Inside a welded sheet-steel control box, the rear door needs an upper pivot and a stop at 90° of opening.

- Datum: the door's pivot axis, at the underside of the box's top.
- The door's upper lip lies 17 below the datum. A shoulder screw with an M4 thread, 7 long, comes up through it.
- A stay on the door carries an upright M5 screw on a radius of 68. The screw's end reaches up to 7.5 below the datum.
- With the door at 90°, that screw stands 67.7 from the axis, along the line of the shut door, and 6.5 to the inside of that line.
- Load: a pull of 50 N on the open door's edge, 213 from the pivot.
- One a machine, 120 a year. The box is powder coated after assembly.

Pivot and stop lie on one line, so one straight bar serves both. It is S235 flat bar, sawn to 84 mm and tapped, and can be welded to the box's steel top.

The bar is 8 mm wide. Its side is 4 mm from the line, and the M5 screw's radius adds 2.5 mm, so they meet at exactly the 6.5 mm that stops the door at 90°. The same width leaves 2 mm beside the M4 thread.

It is 16 mm high. That ends it 1 mm above the door's lip and lets the stop screw overlap it by 8.5 mm. The bar runs 8 mm past the pivot at one end and 8 mm past the screw's radius at the other.

A 50 N pull becomes 50 × 213 / 68 = 157 N at the stop. The bar's side takes this. The stop acts at almost the same height as the door's upper pivot, so that pivot's screw, in the same bar, takes nearly all of a reaction of about the same size, and the lower pivot little.

CAD program (OpenSCAD, mm):

```openscad
// Hinge bar. Origin on the pivot, under the box's top. It takes the door's upper pivot and its stop

$fn = 96;

SHEET = 1.5;
BOX_FLANGE = 17;
DOOR_GAP = 1.5;
DOOR_EDGE = BOX_FLANGE + DOOR_GAP;
STAY_R = 68;
STUD_D = 8;
PIVOT_WASHER = [10, 5.3, 1];
STUD_L = DOOR_EDGE - SHEET - PIVOT_WASHER[2];

eps = 0.01;

difference() {
    translate([-STAY_R - STUD_D, -STUD_D / 2, -STUD_L])
        cube([STAY_R + 2 * STUD_D, STUD_D, STUD_L]);

    translate([0, 0, -STUD_L - eps])
        cylinder(d = 4, h = STUD_L + 2 * eps);
}
```
